A toy car's wheel motor needs a first gear stage of 32 to 1 that resists being driven backward. The worm meets a 32-tooth nylon wheel of module 0.3 with right-hand helical teeth, its axis 6.3 mm away. Take the crossing point as datum, with z toward the motor. The motor's face lies at z 4.26, and its knurled shaft is 0.8 mm across and 5.5 mm long. At the far end a greased groove, 1.3 mm wide, runs from z -3.44 to -2.34 and is closed at its end. A fixed wall stands at z 3.36, slotted 1.1 mm wide for the shaft. The rotor floats 0.3 mm endwise and must take no thrust. Speed is about 42,000 rpm; thrust reaches 5.6 N when the car is pushed by hand. 400,000 a year.

One start gives 32 to 1. The wheel's pitch radius is 4.8 mm, so 1.5 mm is left for the worm: a pitch diameter of 3 mm and a lead angle of 5.7 degrees, which just about locks. Acetal runs well against a nylon wheel. At this volume I mould it, in a tool split along the axis, with a sliding pin for the bore.

The thread is 4.3 mm long and 3.6 mm across. The bore is 0.78 mm, a press on the shaft, and leaves 0.73 mm of wall under the thread's root. The shaft's tip stops on the bore's floor, so the worm's place needs no gauge.

A 1.2 mm nose runs in the groove, and a 1.7 mm neck faces the slotted wall. Each end has 0.1 mm of play, 0.2 in all, so the worm meets its stops before the rotor uses up its 0.3 mm. The nose is chamfered to a small flat, which keeps the rubbing speed low.

CAD program (build123d, mm):

```python
"""Worm. Along z, with a groove on its +x side at z = 0, where the wheel meets it. Single start, right hand.
Its nose runs in the closed groove; the motor's shaft stops on the floor of its bore.
The constants give places along the worm as y, counted toward the motor from the car wheel's axle: z = y - LAY_Y."""

import math
from build123d import *

DRAFT = 0.6  # degrees
LEAD = 0.3  # lead-in chamfers
WORM_MODULE = 0.3
SPUR_MODULE = 0.4
PRESSURE_ANGLE = 20
PINION_TEETH = 9
GEAR_TEETH = 27
WORM_D, WORM_THREAD = 3, (4.2, 8.5)  # pitch diameter, and y of the thread's ends
WORM_NOSE, WORM_NECK = (1.2, 2.9), (1.7, 9.5)  # diameter, and y of the end that takes the thrust
LAY_ANGLE, LAY_DISTANCE = 30, SPUR_MODULE * (PINION_TEETH + GEAR_TEETH) / 2  # from the car wheel's axle to the axis of the 32-tooth wheel
LAY_Y = LAY_DISTANCE * math.cos(math.radians(LAY_ANGLE))
MOTOR_SHAFT_D = 0.8
MOTOR_SHAFT_L = 5.5
MOTOR_Y = 10.5
SHAFT_PRESS = 0.02


def lead_in(mouth, way, d):
    """The cone that chamfers the mouth of a bore."""
    return Solid.make_cone(d / 2 + LEAD, d / 2 - 0.1, LEAD + 0.1, Plane(mouth, z_dir=way))


def rod(start, way, length, d, draft=DRAFT):
    """A round boss or core pin that is d across at its start and widens by its draft."""
    plane, grow = Plane(start, z_dir=way), length * math.tan(math.radians(draft))
    return Solid.make_cone(d / 2, d / 2 + grow, length, plane) if draft else Solid.make_cylinder(d / 2, length, plane)


def lathe(outline):
    """A body turned about z from its half section: radius, z."""
    with BuildPart() as body:
        with BuildSketch(Plane.XZ) as section:
            Polygon(*outline, align=None)
        revolve(section.sketch, Axis.Z)
    return body.solid()


lead, flank = math.pi * WORM_MODULE, math.tan(math.radians(PRESSURE_ANGLE))
pitch, tip, root = WORM_D / 2, WORM_D / 2 + WORM_MODULE, WORM_D / 2 - 1.25 * WORM_MODULE
start, end, nose, neck, floor = (y - LAY_Y for y in (*WORM_THREAD, WORM_NOSE[1], WORM_NECK[1], MOTOR_Y - MOTOR_SHAFT_L))
nose_r = WORM_NOSE[0] / 2
gap = lambda r: lead / 4 + (r - pitch) * flank
with BuildPart() as groove:
    with BuildSketch(Plane.XZ):
        Polygon((root, -gap(root)), (tip + 0.1, -gap(tip + 0.1)), (tip + 0.1, gap(tip + 0.1)), (root, gap(root)), align=None)
    with BuildLine():
        Helix(lead, lead, pitch)
    sweep(is_frenet=True)
with BuildPart() as worm:
    with Locations((0, 0, start)):
        Cylinder(tip, end - start, rotation=(0, 0, 70), align=(Align.CENTER, Align.CENTER, Align.MIN))
    for k in range(math.floor(start / lead) - 1, math.ceil(end / lead) + 1):
        add(groove.part.moved(Location((0, 0, k * lead))), mode=Mode.SUBTRACT)
    add(lathe([(0, nose), (nose_r - LEAD, nose), (nose_r, nose + LEAD), (nose_r, start), (0, start)]))
    add(rod((0, 0, end), (0, 0, 1), neck - end, WORM_NECK[0], 0))
    add([rod((0, 0, floor), (0, 0, 1), neck - floor, MOTOR_SHAFT_D - SHAFT_PRESS, 0), lead_in((0, 0, neck), (0, 0, -1), MOTOR_SHAFT_D - 0.3)], mode=Mode.SUBTRACT)

result = worm.part
```
